- Carries one side of a gantry along a floor rail. The wheels on the other rail do the guiding, so this one must not.
- It runs on a steel strip 12 mm wide that stands 30 mm above the rail's head. The axle's centre is 40 mm above the strip. A gear rack 20 mm high lies on the rail's head beside the strip, from 12 mm off the strip's middle outward.
- The distance between the rails changes by up to 1.5 mm each way, from laying and from warmth. The wheel must still never leave the strip.
- Axle: a fixed 12 mm shoulder screw between two plates 34 mm apart.
- Load 2.2 kN, speed 250 mm/s, in cement dust.
- Required each year: two.

The axle height fixes an 80 mm tread. The groove decides whether the wheel guides: at 16 mm wide on a 12 mm strip it floats by 2 mm each way, more than the 1.5 mm asked. Flanges 6 mm thick and 6 mm high keep it on the strip and stay 24 mm above the rail's head, which leaves 4 mm over the rack.

Two sealed 6001 bearings, 12 × 28 × 8 mm, carry 1.1 kN each, about half their static rating. One sits in each face, against a shoulder with a 24 mm bore, so the wheel cannot rock on its axle. The wheel is 28 mm wide and leaves 3 mm to each plate for spacers.

It is turned in C45, which bears the narrow strip's contact better than mild steel. Small chamfers lead the bearings into their seats.

The part in CadQuery (millimetres):

```python
"""Floating wheel."""

import cadquery as cq

SEAT_GRIP = 0.01  # the bearing seats are M7
TREAD_D = 80
WHEEL_D = 92
WHEEL_W = 28
WHEEL_LAND = 24
GROOVE_W = {1: 12.2, -1: 16}  # the right wheels guide; the left ones float by 2 each way
WHEEL_BEARING = (12, 28, 8)


def turned(points):
    """A body of revolution about z, from (diameter, z) points."""
    profile = cq.Workplane("XZ").polyline([(d / 2, z) for d, z in points]).close()
    return profile.revolve(360, (0, 0), (0, 1))


def wheel(side):
    seat, wide = WHEEL_BEARING[1] - SEAT_GRIP, WHEEL_BEARING[2]
    end, groove = WHEEL_W / 2, GROOVE_W[side] / 2
    half = [
        (WHEEL_LAND, end - wide),
        (seat, end - wide),
        (seat, end - 0.5),
        (seat + 1, end),
        (WHEEL_D - 2, end),
        (WHEEL_D, end - 1),
        (WHEEL_D, groove),
        (TREAD_D, groove),
    ]
    return turned(half + [(d, -z) for d, z in half[::-1]])


result = wheel(-1)
```
